- Holds the float arm's shaft and end stops inside an oil tank. Datum: its seat on the gauge body, with heights measured into the tank.
- Body: 80 mm register, 5 mm deep; three M4 threads at 33 mm radius, one on the arm's level line.
- Two flanged bushes, 8.03 mm outside and 4 mm long, seat at 0 and 76 mm for a 6 mm shaft.
- Two 6 mm stop pins enter 14 mm deep from the 76 mm end, at 26 mm radius, 95.2° either side of the level line.
- Worst load: 470 N sideways on one pin, 9 mm beyond its seat, while the shaft pushes the outer bush the other way with about 480 N. Together they twist the part by 10,000 N mm.
- Everything past the seat goes through an 82 mm opening.
- Oil at up to 90 °C; air must not stay trapped behind the part.
- 3,000 a year.

The part is a disc with a long neck, so it is die-cast in A380 with draft along the neck and holes cored from both ends. The 79.9 mm disc is 4 mm thick and centres in the body's register.

The neck is 15 mm across at the disc and about 13 mm at the far end. The loads nearly cancel in bending; without fins, the twist there gives 10,000 × 6.55 / 2,490 = 26 MPa, which the alloy bears. A 6 mm fin runs out to each stop pin and ends in a bead, 12 mm across at the disc and about 10 mm at the far end, which ties the pin's seat to the neck.

The seat, spigot and bush bore are cut in one set-up, which keeps the shaft square to the body. The 8 mm bore runs right through and clears the shaft between bushes. Two 8 mm holes in the disc, near top and bottom, let air out and oil drain.

The model, in OpenSCAD:

```openscad
// Carrier.

$fn = 96;

CLEAR_4 = 4.5;
STOCK = 0.5;
SWING = 60;
REGISTER_D = 80;
BOSS_R = 33;
BUSH_SEAT = 8;
CARRIER_D = REGISTER_D - 0.1;
CARRIER_T = 4;
NECK_D = 15;
FIN_T = 6;
BEAD_D = 12;
VENT_D = 8;
VENT_ANGLE = 105;
CARRIER_L = 76;  // the float clears a tank pad and wall of 30 together
CRANK_W = 14;
STOP_D = 6;
STOP_DEPTH = 14;
STOP_R = 26;
BUFFER_D = 16;
STOP_ANGLE = SWING + asin((CRANK_W + BUFFER_D) / 2 / STOP_R);
NECK_DRAFT = 0.75;
FIN_FILLET = 2;
FOOT_FILLET = 0.8;
eps = 0.01;

function polar(r, angle) = [r * cos(angle), r * sin(angle)];
function circle_of(r, count, start = 0) =
    [for (k = [0 : count - 1]) polar(r, start + 360 * k / count)];

CARRIER_SCREWS = circle_of(BOSS_R, 3, 60);
VENTS = [for (side = [1, -1]) polar(BOSS_R, side * VENT_ANGLE)];
STOPS = [for (side = [1, -1]) polar(STOP_R, 180 - side * STOP_ANGLE)];

// Centres of the fillets beside a fin, and the angles at which they touch neck and bead
fillet_y = FIN_T / 2 + FIN_FILLET;
neck_x = sqrt(pow(NECK_D / 2 + FIN_FILLET, 2) - pow(fillet_y, 2));
bead_x = STOP_R - sqrt(pow(BEAD_D / 2 + FIN_FILLET, 2) - pow(fillet_y, 2));
neck_a = atan2(fillet_y, neck_x);
bead_a = atan2(fillet_y, STOP_R - bead_x);

// Points of an arc; skip = 1 leaves out both ends
function arc(centre, r, from, to, steps, skip = 0) =
    [for (i = [skip : steps - skip]) centre + polar(r, from + (to - from) * i / steps)];

function turn(points, a) =
    [for (p = points) [p.x * cos(a) - p.y * sin(a), p.x * sin(a) + p.y * cos(a)]];

// One fin with its bead, grown by s
function fin(a, s) = turn(concat(
    arc([neck_x, -fillet_y], FIN_FILLET - s, 180 - neck_a, 90, 16),
    arc([bead_x, -fillet_y], FIN_FILLET - s, 90, bead_a, 16),
    arc([STOP_R, 0], BEAD_D / 2 + s, bead_a - 180, 180 - bead_a, 76, 1),
    arc([bead_x, fillet_y], FIN_FILLET - s, -bead_a, -90, 16),
    arc([neck_x, fillet_y], FIN_FILLET - s, -90, neck_a - 180, 16)
), a);

// The neck's section, grown by s
function neck(s) = concat(
    fin(180 - STOP_ANGLE, s),
    arc([0, 0], NECK_D / 2 + s, 180 - STOP_ANGLE + neck_a, 180 + STOP_ANGLE - neck_a, 36, 1),
    fin(180 + STOP_ANGLE, s),
    arc([0, 0], NECK_D / 2 + s, STOP_ANGLE - 180 + neck_a, 180 - STOP_ANGLE - neck_a, 36, 1)
);

// The drafted neck with a fin for each stop pin and a fillet around its foot
module drafted_neck() {
    foot = FOOT_FILLET * (1 - sin(NECK_DRAFT)) / cos(NECK_DRAFT);
    levels = concat(  // growth of the section, height
        [[foot, CARRIER_T / 2]],
        arc([foot, CARRIER_T + FOOT_FILLET], FOOT_FILLET, 270, 180 + NECK_DRAFT, 16),
        [[-(CARRIER_L - CARRIER_T) * tan(NECK_DRAFT), CARRIER_L]]
    );
    n = len(neck(0));
    top = len(levels) - 1;
    polyhedron(
        points = [for (l = levels) for (p = neck(l[0])) [p.x, p.y, l[1]]],
        faces = concat(
            [[for (i = [0 : n - 1]) i]],
            [for (j = [0 : top - 1]) for (i = [0 : n - 1])
                let (k = (i + 1) % n)
                [j * n + i, (j + 1) * n + i, (j + 1) * n + k, j * n + k]],
            [[for (i = [n - 1 : -1 : 0]) top * n + i]]
        ),
        convexity = 6
    );
}

// cored from both ends
module core(hole) {
    end = CARRIER_L + STOCK;
    mouth = hole / 2 - 0.3;
    rotate_extrude()
        polygon([[0, -STOCK], [mouth, -STOCK], [mouth - STOCK, CARRIER_L / 2], [mouth, end], [0, end]]);
}

module through_hole(d) {
    translate([0, 0, -1])
        cylinder(d = d, h = CARRIER_L + 2);
}

// Its seat lies on z = 0; the neck reaches through the tank's wall
difference() {
    union() {
        cylinder(d = CARRIER_D, h = CARRIER_T, $fn = 192);
        drafted_neck();
    }
    through_hole(BUSH_SEAT);
    for (at = CARRIER_SCREWS)
        translate(at) through_hole(CLEAR_4);
    for (at = VENTS)  // air leaves at the top, oil drains at the bottom
        translate(at) through_hole(VENT_D);
    for (at = STOPS)
        translate(at) {
            core(STOP_D);
            translate([0, 0, CARRIER_L - STOP_DEPTH])
                cylinder(d = STOP_D, h = STOP_DEPTH + eps);
            translate([0, 0, CARRIER_L - STOP_DEPTH - 1])
                cylinder(r = STOP_D / 2 - 0.1, h = STOP_DEPTH + 1 + eps);
        }
}
```
